The paws of our bath puppy push it over the floor and through water. Each is two halves that meet on its middle plane; please design the outer half of the left front one, 100,000 a year.

From the shoulder axis, y is back and z up. The floor is about 72 mm below. The paw hangs in the leg on a 2 mm pin at (y -13.5, z -24), and may swing 12 degrees, toe up. A second 2 mm pin, fixed at (0, -32), is there to limit it. Inside the leg there is a gap of 3.5 mm round the first pin and 5.9 mm round the second, shared by both halves. The leg's lower edge curves through (-24, -26), (-6, -39.5) and (18, -45).

The hind paw's toe swings in from behind, as far as about y = 6 near the middle plane, so leave the heel open there, and keep its sides forward of y = 10 at the roof and 9 at the floor. The paw should grip water on the back stroke, slip through it on the return, and hold no air. A child may pull it with 70 N or push the sole sideways with 50 N. The halves must come apart for rework, with no screw visible from outside.

To grip water one way only, the paw is a scoop: a rounded toe in front, and sole and heel open behind. The open heel also makes room for the hind toe. It is ABS with a 1.8 mm wall, moulded with the middle plane as parting, so the core forms the openings. Their edges lean 3 degrees where core and cavity meet. A small vent in the roof lets air out.

The sole is an arc of about 71.5 mm radius, so the paw rolls on the floor as the leg swings.

A fin rises into the leg. This half's share is 1.4 mm at the first pin and 2.6 mm at the second, where a curved slot gives the 12 degrees. Under 50 N at the sole, 32 mm below the leg's grip, the full 5.2 mm web would see 50 × 32 / 79 = 20 MPa if both halves bent as one. They don't: that takes 1.5 × 1600 / 5.2 = 460 N of shear between them, and the 2.4 mm dowel has 0.1 mm of play and would see 460 / 4.5 = 102 MPa. It only locates them. Bending apart, the two 2.6 mm halves see 50 × 32 / 39 = 41 MPa, about where ABS yields. So the web as drawn has no margin under the sideways push. Before it is made, it must grow to 6.4 mm, 3.2 mm in each half, and the leg's gap round the second pin to 7.1 mm; the halves then see 50 × 32 / 60 = 27 MPa. Three ribs carry the web into the roof.

The toe has a blind boss for a 2.2 mm screw, driven from the inner side.

The model, in CadQuery:

```python
"""Left front paw outer."""

import math
import cadquery as cq

DRAFT = math.tan(math.radians(0.8))
BORE_DRAFT = math.tan(math.radians(0.6))
SKIN_DRAFT = math.tan(math.radians(1.5))  # of the sculpted shells, at their seams
WINDOW_LEAN = 3  # of a window's edges along the pull, where the core shuts on the cavity
WINDOW_DRAFT = math.tan(math.radians(WINDOW_LEAN))
PAW_ROCK = 12  # toe up, about the front of the fin: 3 mm of lift at the heel, and a fifth of the stroke
PILOT_D, PILOT_L, BOSS_D, SPIGOT_L = 1.8, 9, 4.6, 1.2
DOWEL_D = 2.4
PAW_VENT, PAW_VENT_D, PAW_VENT_HALF = (-15.3, -35.8), 3.8, 4.5  # ahead of the web
PAW_WALL = 1.8
PAW_LOBES = (  # pad, middle toe, side toe, instep; the creases between the toes are shallow
    (0, -7, -58.5, 25.5, 23, 20, 2.7, 2.5, 0, 2),
    (0, -26.5, -55, 11, 17, 14, 2.2, 2.2, 0, 0.7),
    (13, -17.5, -54.5, 13, 18, 14, 2.2, 2.3, 0, 0.7),
    (0, -3.5, -41, 14.5, 17.5, 17.5, 2, 2, 0, 2.5),
)
SCOOP_HALF, SCOOP_R, SCOOP = 16, 6, (-22, -49)  # front and top of the open sole and heel
HEEL_CUT = ((8.9, -40), (6.7, -76))  # the rear toe runs into the front paw's open heel, and clears it by 2 mm at any crank angle and rock
SOLE = (-8, 71.5, SCOOP_HALF)
TOE_SCREW = (-38.5, -54.5)
ANKLE_LINE = ((-24, -26), (-6, -39.5), (18, -45))
ANKLE_GAP = 0.6
ANKLE_PIN = (-13.5, -24)
ANKLE_PIN_D = 2
KNUCKLE_R = 3.4
FIN_T = 2.8
WEB_OUTLINE, WEB_T, WEB_DOWEL = ((-9.5, -22), (-9.5, -27), (-12, -31), (-12, -48.5), (5.5, -48.5), (5.5, -22)), 5.2, (-6, -34)
WEB_RIBS_Y = (-10, -3, 4)
WEB_RIB_T = 1.6
WEB_RIB_Z = (-48.2, -36)
# the thinner part of the fin, in the leg's narrow gap round the first pin
FIN_NOSE = ((-13.5, -24), (-16.6, -23.6), (-18.4, -28), (-21, -36), (-8, -41), (-8, -22.5))
STOP_PIN = (0, -32)


def polar(radius, angle):
    return radius * math.cos(math.radians(angle)), radius * math.sin(math.radians(angle))


def clay(lobes):
    """Blends lobes into one half form, as a level that is positive inside. It has draft, and runs on past its seam."""
    sized = [(*lobe[:8], *polar(1, lobe[8]), min(lobe[4:6]), lobe[9]) for lobe in lobes]

    def level(x, y, z):
        total = 1e-200
        for out, cy, cz, a, b, c, plan, side, cos, sin, least, blend in sized:
            lean = 1 + SKIN_DRAFT * x / least
            u = max(x - out, 0) / a
            v = abs(((y - cy) * cos + (z - cz) * sin) * lean) / b
            w = abs(((z - cz) * cos - (y - cy) * sin) * lean) / c
            total += math.exp((1 - ((u ** plan + v ** plan) ** (side / plan) + w ** side) ** (1 / side)) * least / blend)
        return math.log(total)

    return level


def touch(level, start, way, inset=0):
    """Where a line from inside a form leaves it, taken inset under the skin."""
    (px, py, pz), (wx, wy, wz) = start, (w / math.hypot(*way) for w in way)
    at = lambda r: (px + r * wx, py + r * wy, pz + r * wz)
    near, far = 0, 128
    for _ in range(8):
        mid = (near + far) / 2
        near, far = (mid, far) if level(*at(mid)) > 0 else (near, mid)
    a, b = level(*at(near)), level(*at(far))
    x, y, z = at(near + (far - near) * a / (a - b))
    here = level(x, y, z)
    normal = cq.Vector(here - level(x + 1e-3, y, z), here - level(x, y + 1e-3, z), here - level(x, y, z + 1e-3)).normalized()
    return cq.Vector(x, y, z) - normal * inset


def rod(at, d, root, tip, draft=DRAFT):
    """A round post or hole along x through at (y, z): d across at its tip, and wider toward its root."""
    length = abs(tip - root)
    plane = cq.Plane((root, *at), (0, 0.6, 0.8), (tip - root, 0, 0))
    return cq.Workplane(obj=cq.Solid.makeCone(d / 2 + draft * length, d / 2, length).moved(cq.Location(plane)))


def rib(y, root, tip):
    """A rib along x, thinner toward its tip."""
    low, high = WEB_RIB_Z
    less = 2 * DRAFT * abs(tip - root)
    return (
        cq.Workplane("YZ", origin=(root, y, (low + high) / 2))
        .rect(WEB_RIB_T, high - low)
        .workplane(offset=tip - root)
        .rect(WEB_RIB_T - less, high - low - less)
        .loft(ruled=True)
    )


def seam_side():
    """All that lies on the outer side of the seam at x = 0."""
    return cq.Workplane("XY").box(200, 400, 400, centered=(False, True, True))


def dome(lobes, heart, inset=0, steps=40):
    """One half of a sculpted form, from its seam outward, inset under the skin."""
    level, start = clay(lobes), (0, *heart)
    deep, long, high = ((touch(level, start, way) - cq.Vector(*start)).Length for way in ((1, 0, 0), (0, -1, 0), (0, 0, 1)))
    marks = [2.3 * (k / steps - 0.5) for k in range(steps + 1)]
    net = [[touch(level, start, (deep * (1 - a * a - b * b), 2 * a * long, 2 * b * high), inset) for b in marks] for a in marks]
    skin = cq.Face.makeSplineApprox(net, tol=0.03, minDeg=3, maxDeg=3)
    halves = seam_side().val().split(skin).Solids()
    return cq.Workplane(obj=min(halves, key=lambda solid: solid.Volume()))


def stop_in_paw(rock, out=0):
    """Where the stop pin stands in the web when the paw has rocked by that angle, or a point further out from the ankle."""
    (py, pz), (sy, sz) = ANKLE_PIN, STOP_PIN
    y, z = polar(math.dist(STOP_PIN, ANKLE_PIN) + out, math.degrees(math.atan2(sz - pz, sy - py)) + rock)
    return py + y, pz + z


def under_ankle(drop):
    """All that lies under the ankle's curve."""
    a, b, c = (cq.Vector(-10, y, z - drop + 10 * DRAFT) for y, z in ANKLE_LINE)
    curve = cq.Edge.makeThreePointArc(a, b, c)
    corners = [c, c + curve.tangentAt(1) * 40, cq.Vector(-10, 60, -130), cq.Vector(-10, -90, -130), cq.Vector(-10, -90, a.z), a]
    outline = cq.Wire.assembleEdges([curve, *(cq.Edge.makeLine(p, q) for p, q in zip(corners, corners[1:]))])
    return cq.Workplane(obj=cq.Solid.extrudeLinear(cq.Face.makeFromWires(outline), cq.Vector(90, 0, -90 * DRAFT)))


def paw_form(inset=0):
    """Half a paw, on the arc of its sole."""
    centre, radius, bears = SOLE
    return (
        dome(PAW_LOBES, (-12, -55), inset)
        .intersect(under_ankle(ANKLE_GAP + inset))
        .intersect(rod((centre, 0), 2 * (radius - inset - (40 - bears) * BORE_DRAFT), -1, 40, BORE_DRAFT))
    )


def scoop():
    front, top = SCOOP
    return (
        cq.Workplane("YZ", origin=(-1, 0, 0))
        .moveTo(front, top - 40)
        .rect(70, 40, centered=False)
        .extrude(SCOOP_HALF + 1, taper=WINDOW_LEAN)
        .faces(">X")
        .edges()
        .fillet(SCOOP_R)
    )


def paw_windows():
    """The open sole and heel, and a vent through the roof."""
    (y0, z0), (y1, z1) = HEEL_CUT
    heel = (
        cq.Workplane("YZ", origin=(-1, 0, 0))
        .polyline([(y0, z0), (y1, z1), (30, z1), (30, z0)])
        .close()
        .extrude(31, taper=WINDOW_LEAN)
    )
    return [scoop(), rod(PAW_VENT, PAW_VENT_D, -1, PAW_VENT_HALF, WINDOW_DRAFT), heel]


def paw_fin():
    """The fin round the ankle's pin, and the web with the stop pin's slot."""
    past = math.degrees(0.15 / math.dist(STOP_PIN, ANKLE_PIN))
    first, middle, last = past, PAW_ROCK / 2, PAW_ROCK - past
    slot_r = (ANKLE_PIN_D + 0.3) / 2
    web = (
        cq.Workplane("YZ")
        .polyline(WEB_OUTLINE)
        .close()
        .moveTo(*stop_in_paw(first, -slot_r))
        .threePointArc(stop_in_paw(middle, -slot_r), stop_in_paw(last, -slot_r))
        .tangentArcPoint(stop_in_paw(last, slot_r), relative=False)
        .threePointArc(stop_in_paw(middle, slot_r), stop_in_paw(first, slot_r))
        .tangentArcPoint(stop_in_paw(first, -slot_r), relative=False)
        .close()
        .extrude(WEB_T / 2)
    )
    ankle = cq.Workplane("YZ", origin=(0, *ANKLE_PIN))
    return (
        cq.Workplane("YZ")
        .polyline(FIN_NOSE)
        .close()
        .extrude(FIN_T / 2)
        .union(ankle.circle(KNUCKLE_R).extrude(FIN_T / 2))
        .cut(cq.Workplane("YZ", origin=(0, *ANKLE_PIN)).circle(ANKLE_PIN_D / 2 + 0.1).extrude(FIN_T / 2))
        .union(web)
    )


# On its driving stroke a paw stands against the stop pin: the floor has rocked it onto its heel, which lifts the other pair,
# and in water it scoops with its open side. On the return it trails, round toes first: 18 mN of mean thrust, 30 mm a second.
mid_wall = paw_form(PAW_WALL / 2)  # posts and ribs are cut off where they run into the middle of a wall
paw = paw_form().cut(paw_form(PAW_WALL))
for rib_y in WEB_RIBS_Y:
    paw = paw.union(rib(rib_y, 26, 0.4).intersect(mid_wall))
paw = paw.union(paw_fin().cut(mid_wall))
for window in paw_windows():
    paw = paw.cut(window)

# The boss that a screw cuts into; its nose crosses the seam and centres the other half.
boss = rod(TOE_SCREW, BOSS_D, 40, -SPIGOT_L, BORE_DRAFT).cut(rod(TOE_SCREW, PILOT_D - 0.08, -2, PILOT_L, BORE_DRAFT))
dowel = cq.Workplane("YZ", origin=(0.2 - WEB_T / 2, *WEB_DOWEL)).circle(DOWEL_D / 2).extrude(0.3 + WEB_T / 2)

result = paw.union(boss.intersect(mid_wall)).union(dowel).union(boss.cut(seam_side()))
```
